The main spring of a toy launcher goes in through the rear of its finished case, and this part seats the spring and shuts it in. Measure forward from the inner face of the case's rear wall, which is 1.3 mm thick. The wall has a 9.3 mm hole with a slot across it, 14 mm long and 4.6 mm high. A web with a 9.3 mm hole begins at 2.35 mm. The spring has 22 coils, is 8 mm across outside and 6.6 mm inside, and is compressed from 80 mm to between 56 and 35 mm; it pushes with up to 12.8 N, several times a second. Its seat belongs 2.1 mm forward. Behind the case, from 2 mm behind the inner face, two ribs of the gun's shell stand 6.7 mm apart, left and right. It must go in without tools or screws; 100,000 a year.

A slot and a web behind it suggest a bayonet. Two lugs, 4 mm wide and reaching 6.5 mm from the axis, pass the slot, and a quarter turn puts them behind the wall. They are 2 mm thick in the 2.35 mm gap. The spring loads each with about 6.4 N on a section of 4 × 2 mm, or 0.8 MPa in shear.

The body behind them is 9 mm across and ends in two flats 6.4 mm apart. Once the gun's shell is closed, its ribs hold these flats, and the guide cannot turn back.

A spring this long and thin would buckle. A rod therefore runs 28 mm into it, tapering from 6.2 to 5.6 mm so that the coils slide on.

Acetal suits the constant rubbing and keeps its spring under load. The rod is cored from the rear to an even wall of about 1.2 mm.

The model, in FreeCAD:

```python
"""Spring guide. z points forward from the spring's seat. It follows the spring into the shut case and is locked by a quarter turn; the gun's shells key its flats."""

import FreeCAD as App
import Part
from FreeCAD import Vector

GUIDE_D = 9
GUIDE_LUG = (6.5, 4)
GUIDE_FLATS = 6.4


def section(points):
    """A closed sketch on the plane XZ from points (radius, height), to be revolved about z."""
    return Part.Face(Part.makePolygon([Vector(r, 0, h) for r, h in points + points[:1]]))


r, (reach, width) = GUIDE_D / 2, GUIDE_LUG
part = section([(1.95, -6), (r - 0.05, -6), (r, -2), (r, 0), (3.1, 0), (2.8, 27), (2, 28), (0, 28), (0, 26.5), (1.6, 26.5)]).revolve(Vector(0, 0, 0), Vector(0, 0, 1), 360)

lug = Part.makeBox(reach - (r - 1), width, 2, Vector(r - 1, -width / 2, -2))
lug = lug.makeFillet(0.5, [e for e in lug.Edges if e.BoundBox.ZLength > 1])
part = part.multiFuse([lug, lug.mirror(Vector(0, 0, 0), Vector(1, 0, 0))]).removeSplitter()

flat = Part.makeBox(2 * r, r + 1 - GUIDE_FLATS / 2, 3.4, Vector(-r, GUIDE_FLATS / 2, -7))
part = part.cut(flat).cut(flat.mirror(Vector(0, 0, 0), Vector(0, 1, 0)))

result = part.removeSplitter()
Part.show(result)
```
